A mop unit slides 63 mm sideways out of a robot cleaner, on a carriage that runs on two parallel rods. This is the rod.

Its ends lie in two slots in the plastic frame, 5.1 mm wide and open at the top; fingers in the top shell hold them down. The slots' outer ends are 168.4 mm apart, and the free span between the supports is 160. The zinc carriage runs on it with two eyes, each 3 mm long, bore 5.25, 94 mm apart.

At worst the robot drives the extended mop against a chair leg. One eye then pushes with 27 N across the rod, 95.5 mm from one support. Bending beyond half a millimetre would make the carriage jam. Water drips here, and nobody will oil it. 600,000 a year: a pair in each robot.

Bending governs. At 5 mm diameter the load makes 27 × 95.5 × 64.5 / 160 = 1,040 N mm, or 85 MPa. The rod gives by 0.36 mm, which is inside the limit. At 4 mm it would be nearly 0.9.

Without oil and with water about, plain steel would rust and seize, and a coating would wear through under the short zinc eyes. Stainless 304 needs neither oil nor coating.

Drawn bar of 5 mm fits as it comes: 0.25 mm of play in the eyes and 0.1 in the slots. So I only saw it to 168 mm, 0.4 shorter than the slots allow, and tumble it to take off the burrs. There are no grooves, threads or flats, because the slots and the top shell already hold it in every direction. It can go in either way round.

The part in FreeCAD (millimetres):

```python
"""Guide rod."""

import FreeCAD as App
import Part
from FreeCAD import Vector

MOP_STROKE = 63
CARRIAGE_X = (-36, 61)
ROD_D = 5


def rod_seats():
    return CARRIAGE_X[0] - MOP_STROKE - 2.5, CARRIAGE_X[1] + 2.5


start, end = rod_seats()[0] - 1.5, rod_seats()[1] + 1.5
rod = Part.makeCylinder(ROD_D / 2, end - start, Vector(0, 0, start))

result = rod
Part.show(result)
```
